The front body of a drive tray joins a steel pan to a hinged handle, a release button and two indicator lights. Dimensions in mm: x from the tray's centreline, z from its mid-height, y forward from the pan's ears. A shield and spring strip, 0.9 together, lie between ears and this part. The strip's leaves bend forward over this part's top and right side; the top one has tabs 5.5 wide at x = -27.5 and 25.5. Screws of 2.2 x 9.5 come through the 0.6 ears at x = -47.8, z = ±9.4 and x = 46, z = ±5.1. The cage's edge is at y = 15.5; its opening is 27.4 high. The handle, 27 high, turns on a 2.5 pin at x = -41, y = 16.8, ends at x = 31.8 and must stop at 45°; the pin sees 170 N. Its claw, 14 high, reaches x = -55 at y = 8.3 to 11.8 when shut, and swings back through this part as the handle opens. Its hook, at x = 21.8 to 26.9, reaches back to y = 4.9; the button's catch holds its barb from in front, at y = 7.7. A torsion spring, 4.2 across and 7.1 high, sits on the pin. The button, 14.8 by 9.4, centres on x = 35.2 and pushes a catch sideways 2.5 against a spring 3.6 across and 14 long. Light pipes with 1.1 by 2.4 tips arrive at x = 50.7, z = ±3.2. Cooling air of 0.6 l/s passes through. 100,000 a year, V-0, two mould slides at most.

So many interfaces in one place call for a moulding, in PC-ABS V0. A neck 25 high, with rims of 27 at its two ends, enters the cage and leaves the rims 0.2 above and below; only the nose to the right of the handle stands full height in front.

The hinge is a knuckle 12 high with a slot across its middle. The slot holds the spring on the pin's axis, so the pin can be pressed in afterwards. It leaves two cheeks of 2.1, which bear 85 / (2.5 × 2.1) = 16 MPa each at 170 N. Slopes above and below the knuckle meet the handle's back at 45°.

Most else opens to the rear and needs no slide: four air ducts, the button's guide with 0.2 of play, the catch's track, the spring's seat, and channels with funnels that lead the pipes' tips into their windows. The shield then closes track and guide. The two slides form the claw's pocket and the pin's hole. Thick places are cored to walls of about 1.5, but the nose, which is cored through the lower neck, keeps 2.6 to 2.8 on its outside and cools more slowly there. Two pegs line up shield and spring strip.

The part in FreeCAD (millimetres):

```python
"""Bezel, the tray's front body. The origin is on the front of the pan's ears, at centreline and mid-height; y runs to the rear, so all that lies forward of the ears has a negative y."""

from math import cos, radians, sin, tan
import FreeCAD as App
import Part
from FreeCAD import Vector

PAN_T = 0.6
PIPE_H = 2.4
PIPE_TIP = 1.1
LAMP_X, LAMP_Z = 50.7, 3.2
PEG_D = 1.5
HALF, LEFT, RIGHT, SEAM = 13.5, -51.4, 54.4, 32
FOIL_T = 0.1
SHIELD_T = 0.8
FRONT, RECESS, FACE, BACK = -25.5, -20.5, -15.5, -SHIELD_T - FOIL_T
WALL, PLAY, DRAFT, CORNER, EDGE = 1.5, 0.2, 0.6, 1.5, 0.5
WINDOW_XS, WINDOW_Z, PANEL_Z, GRILLE_Z, GRILLE_BOW = (-45.8, 47), 8, 6, 7.2, 1
NECK_XS, NECK_Z, ROOM_Z = (-50.5, 53.2), 12.5, 11
DUCT_XS = (-31.5, -17, -1.5, 14.5, 26.7)  # middles of the walls between the ducts
SCREWS = [(-47.8, -9.4), (-47.8, 9.4), (46, -5.1), (46, 5.1)]
PEGS = [(-46, 0), (41, 7)]  # on the bezel's back: they line up EMI spring and shield, and the first the pan too
PILOT_D = 1.85
PILOT_Y = -9.8
FLANGE_Y = -3.5
LEAF_XS = (-48, 46)
LEAF_Y = -12.6
LEAF_TABS = (-27.5, 25.5)
TAB_W = 5.5
PIVOT, OPEN, PIN_D, PIN_FIT, PIN_L, PIN_HEAD = (-41, -16.8), 45, 2.5, 0.02, 20, (4, 0.8)
LEVER_Y = FACE - PLAY
BACK_SLOPE = 24
HUB_R = PIVOT[1] - RECESS
ROOT_Z = WINDOW_Z + WALL
PIN_Z = 9.8
POCKET_X = PIVOT[0] + 1.3
POCKET_Y = -12
ARM_Z = 7
CLAW_X = -55
CLAW_YS = (-11.8, -8.3)
HOOK_XS = (21.8, 24.8, 26.9)
HOOK_ZS = (2.8, 1.9)
WIRE = 0.6
COIL_R = 1.8
LEG_LS, SEAT, SEAT_Z = (8.3, 4.4), COIL_R + WIRE / 2 + PLAY, 3.9  # both legs bear SEAT behind the pin
BUTTON_XS = (27.8, 42.6)
BUTTON_Z = 4.7
BUTTON_Y = -26
PLATE_YS, PLATE_Z, LUG_XS, LUG_Y = (-3, -1.1), 6.1, (33, 37.5), -7
NECK = (30, 33.8)
SPRING_Y = -5.3
SPRING_D = 3.6
SPRING_L = 14


def block(xs, zs, ys, draft=DRAFT, radius=0):
    """A drafted block: xs by zs (or +-zs) at the first y, narrowing toward the second."""
    zs = zs if isinstance(zs, tuple) else (-zs, zs)
    inset = abs(ys[1] - ys[0]) * tan(radians(draft))
    ends = [(y, min(xs) + d, max(xs) - d, min(zs) + d, max(zs) - d) for y, d in zip(ys, (0, inset))]
    (y1, left1, right1, low1, high1), (y2, left2, right2, low2, high2) = sorted(ends)
    part = Part.makeWedge(left1, y1, low1, low2, left2, right1, y2, high1, high2, right2)
    if radius:
        part = part.makeFillet(radius, [e for e in part.Edges if abs(e.tangentAt(e.FirstParameter).y) > 0.5])
    return part


def pair(xs, zs, ys):
    """A drafted block and its mirror image below the middle."""
    return [block(xs, (side * zs[0], side * zs[1]), ys) for side in (1, -1)]


def prism(corners, plane, ends):
    """A polygon on a plane, extruded between two offsets from it; a corner's third figure is its radius."""
    def place(corner, offset):
        u, v = corner[:2]
        return Vector(u, v, offset) if plane == "XY" else Vector(u, -offset, v)

    wire = Part.makePolygon([place(corner, ends[0]) for corner in (*corners, corners[0])])
    part = Part.Face(wire).extrude(place((0, 0), ends[1] - ends[0]))
    for corner in [corner for corner in corners if len(corner) == 3]:
        middle = place(corner, (ends[0] + ends[1]) / 2)
        part = part.makeFillet(corner[2], [e for e in part.Edges if e.CenterOfMass.isEqual(middle, 1e-4)])
    return part


def rod(diameter, start, end, draft=0):
    """A round rod from point to point, narrowing toward the second."""
    start, axis = Vector(*start), Vector(*end) - Vector(*start)
    if draft:
        return Part.makeCone(diameter / 2, diameter / 2 - axis.Length * tan(radians(draft)), axis.Length, start, axis)
    return Part.makeCylinder(diameter / 2, axis.Length, start, axis)


def slope(x):
    """The point at x on the sloping back of the lever's left end."""
    return x, LEVER_Y - (PIVOT[0] - x) * tan(radians(BACK_SLOPE))


def swung(point, angle=OPEN):
    """Where a point of the lever lies when it is open."""
    x, y, turn = point[0] - PIVOT[0], point[1] - PIVOT[1], radians(-angle)
    return PIVOT[0] + x * cos(turn) - y * sin(turn), PIVOT[1] + x * sin(turn) + y * cos(turn)


def bezel_front_pockets():  # the slope that stops the lever, and room for its bosses and for the EMI leaf's tabs
    stop = [swung(slope(PIVOT[0])), swung(slope(CLAW_X)), (CLAW_X, FRONT)]
    notches = pair((LEFT - 1, PIVOT[0] + HUB_R + PLAY), (PANEL_Z, ROOT_Z + 1), (FACE, POCKET_Y))
    return [*[prism(stop, "XY", (side * ARM_Z, side * HALF)) for side in (1, -1)],
            *[notch.makeFillet(1.2, max(notch.Faces, key=lambda f: f.CenterOfMass.y).Edges) for notch in notches],
            *[block((x - TAB_W / 2 - 0.5, x + TAB_W / 2 + 0.5), (ROOM_Z - 1, HALF), (FACE, LEAF_Y + 0.5)) for x in LEAF_TABS]]


def bezel_side_pockets():  # room for the claw round the knuckle, and a slot in it that holds the wound lever spring on the pin's axis
    (px, py), back, end = PIVOT, BACK - 1.3, PIVOT[0] + LEG_LS[0] + PLAY
    claw = [(LEFT, FRONT), (px, FRONT), (px, py + HUB_R), (POCKET_X, py + HUB_R, 1), (POCKET_X, back, 1), (LEFT, back + 0.15)]
    spring = [(LEFT, py - SEAT - 0.2), (end, py - SEAT), (end, py + SEAT), (POCKET_X, py + SEAT + 0.1), (POCKET_X, CLAW_YS[1]), (LEFT, CLAW_YS[1])]
    claw, spring = (
        prism(plan, "XY", (-HALF, HALF)).common(
            prism([(LEFT, -z - 0.15), (x, -z, 1), (x, z, 1), (LEFT, z + 0.15)], "XZ", (0, -FRONT)))
        for plan, z, x in ((claw, ARM_Z + PLAY, POCKET_X + 0.1), (spring, SEAT_Z, end + 0.5)))
    return [claw.cut(rod(2 * HUB_R, (px, py, -HALF), (px, py, HALF))), spring]


def bezel_back_pockets():  # all that opens to the back
    face, recess, front = FACE + WALL, RECESS + WALL, FRONT + WALL
    knuckle, behind = DUCT_XS[0] - WALL / 2, POCKET_Y + WALL
    seat, lamp = NECK[1] + SPRING_L, (LAMP_X - 1.4, LAMP_X + 1.4)
    ducts = [(a + WALL / 2, b - WALL / 2) for a, b in zip(DUCT_XS, DUCT_XS[1:])]
    return [
        *[block((x, knuckle), zs, (BACK, y)) for x, y in ((POCKET_X + 2, behind), (PIVOT[0] + HUB_R + WALL, PIVOT[1] + SEAT + WALL))
          for zs in (PANEL_Z - 1, (PANEL_Z + 1, ROOM_Z), (-PANEL_Z - 1, -ROOM_Z))],  # coring behind the knuckle, round two ribs that carry it
        *pair((SCREWS[0][0] + 2.5, knuckle), (ARM_Z + PLAY + WALL, ROOM_Z), (BACK, behind)),
        *[block(xs, z, (BACK, y)) for xs in ducts for z, y in ((ROOM_Z, face), (WINDOW_Z, FACE))],  # air ducts
        block((ducts[2][0], ducts[3][1]), ROOM_Z, (BACK, FACE + 4)),  # the third also feeds the one behind the lever's cross bar
        block((BUTTON_XS[0] - PLAY, BUTTON_XS[1] + PLAY), BUTTON_Z + PLAY, (BUTTON_Y, BACK), -DRAFT, 0.8 + PLAY),  # the button's guide, and the grooves that stop its lugs
        block((LUG_XS[0] - 0.3, LUG_XS[1] + 0.3), PLATE_Z + PLAY, (BACK, LUG_Y)),
        block((HOOK_XS[0], BUTTON_XS[0] + 1), HOOK_ZS[1] + 0.4, (BACK, FACE)),  # way of the lever's hook
        block((BUTTON_XS[0] - 0.5, BUTTON_XS[1] + 0.5), PLATE_Z + PLAY, (BACK, PLATE_YS[0] - 0.1)),  # the catch's track
        block((BUTTON_XS[1], seat), SPRING_D / 2 + PLAY, (BACK, SPRING_Y - SPRING_D / 2 - PLAY)),  # the catch spring's seat
        block((BUTTON_XS[1] + 1.7, seat - 1.2), SPRING_D / 2 + PLAY, (BACK, recess)),
        *pair((DUCT_XS[-1] + WALL / 2, NECK_XS[1] - WALL), (PLATE_Z + PLAY + WALL, ROOM_Z), (BACK, face)),  # coring of the nose
        *pair((SEAM + WALL, NECK_XS[1] - WALL), (PLATE_Z + PLAY + WALL, ROOM_Z), (BACK, recess)),
        *pair((SEAM + WALL, NECK_XS[1] - WALL), (WINDOW_Z + 1.2, ROOM_Z), (BACK, front)),
        *pair(lamp, (WALL / 2, PLATE_Z), (BACK, front)),  # light channels, with a rib between them
        *[block((LAMP_X - 1.1, LAMP_X + 1.1), (z - 1.8, z + 1.8), (front, front - 0.9), 30) for z in (LAMP_Z, -LAMP_Z)],  # funnels for the pipes' tips
        *pair((LAMP_X, RIGHT), (WALL / 2, PLATE_Z), (BACK, FACE)),
        *[rod(PILOT_D, (x, BACK, z), (x, recess if x > 0 else PILOT_Y, z), DRAFT) for x, z in SCREWS]]


def pin_hole(diameter):
    shaft = rod(diameter, (*PIVOT, -HALF), (*PIVOT, PIN_L - PIN_Z + PLAY))
    return shaft.fuse(rod(PIN_HEAD[0] + 2 * PLAY, (*PIVOT, -HALF), (*PIVOT, -PIN_Z)))


def window_mouth():
    """The bevel round the long opening in lever and nose."""
    return block((WINDOW_XS[0] - EDGE, WINDOW_XS[1] + EDGE), WINDOW_Z + EDGE, (FRONT, FRONT + 2 * EDGE), 45, 0.8 + EDGE)


bezel = block((SEAM + PLAY, RIGHT), HALF, (FACE, FRONT), 1)  # nose
bezel = bezel.makeFillet(CORNER, [e for e in bezel.Edges if e.CenterOfMass.x > RIGHT - 1 and abs(e.tangentAt(e.FirstParameter).y) > 0.9])
bezel = bezel.makeChamfer(EDGE, min(bezel.Faces, key=lambda f: f.CenterOfMass.y).Edges)
bezel = bezel.cut(block((SEAM - 2, WINDOW_XS[1]), WINDOW_Z, (FRONT, RECESS), 1, 0.8)).cut(window_mouth())
bezel = bezel.fuse(block(NECK_XS, NECK_Z, (FACE, BACK)))
bezel = bezel.makeChamfer(EDGE, max(bezel.Faces, key=lambda f: f.CenterOfMass.y).Edges)
for xs in ((NECK_XS[0], LEAF_XS[0] - 1.2), (LEAF_XS[1] + 0.6, NECK_XS[1] - 1)):  # rims beside the EMI leaf
    bezel = bezel.fuse(block(xs, HALF, (FACE, FLANGE_Y - 0.3)))
bezel = bezel.fuse(block((PIVOT[0] - HUB_R - 0.3, DUCT_XS[0] + WALL / 2), PANEL_Z, (FACE, RECESS)))  # knuckle
radius = (GRILLE_Z ** 2 + GRILLE_BOW ** 2) / (2 * GRILLE_BOW)
bow = rod(2 * radius, (LEFT, RECESS + radius, 0), (RIGHT, RECESS + radius, 0))
for x in DUCT_XS[1:3]:  # grille ribs
    bezel = bezel.fuse(block((x - 0.9, x + 0.9), GRILLE_Z, (FACE, FRONT)).common(bow))
bezel = bezel.fuse(block((BUTTON_XS[0] + 0.1, BUTTON_XS[1] + WALL), BUTTON_Z + WALL, (FACE, FRONT + 1)))  # collar round the button
for pocket in bezel_front_pockets() + bezel_side_pockets() + bezel_back_pockets():
    bezel = bezel.cut(pocket)
for x, z in PEGS:
    bezel = bezel.fuse(rod(PEG_D, (x, BACK, z), (x, PAN_T + 0.4, z), 1))
pipe_w, pipe_h = PIPE_TIP + 0.3, PIPE_H + 0.3
for z in (LAMP_Z, -LAMP_Z):
    bezel = bezel.cut(block((LAMP_X - pipe_w / 2, LAMP_X + pipe_w / 2), (z - pipe_h / 2, z + pipe_h / 2), (FRONT, FRONT + WALL), 0))
bezel = bezel.cut(pin_hole(PIN_D - PIN_FIT))

result = bezel.removeSplitter()
Part.show(result)
```
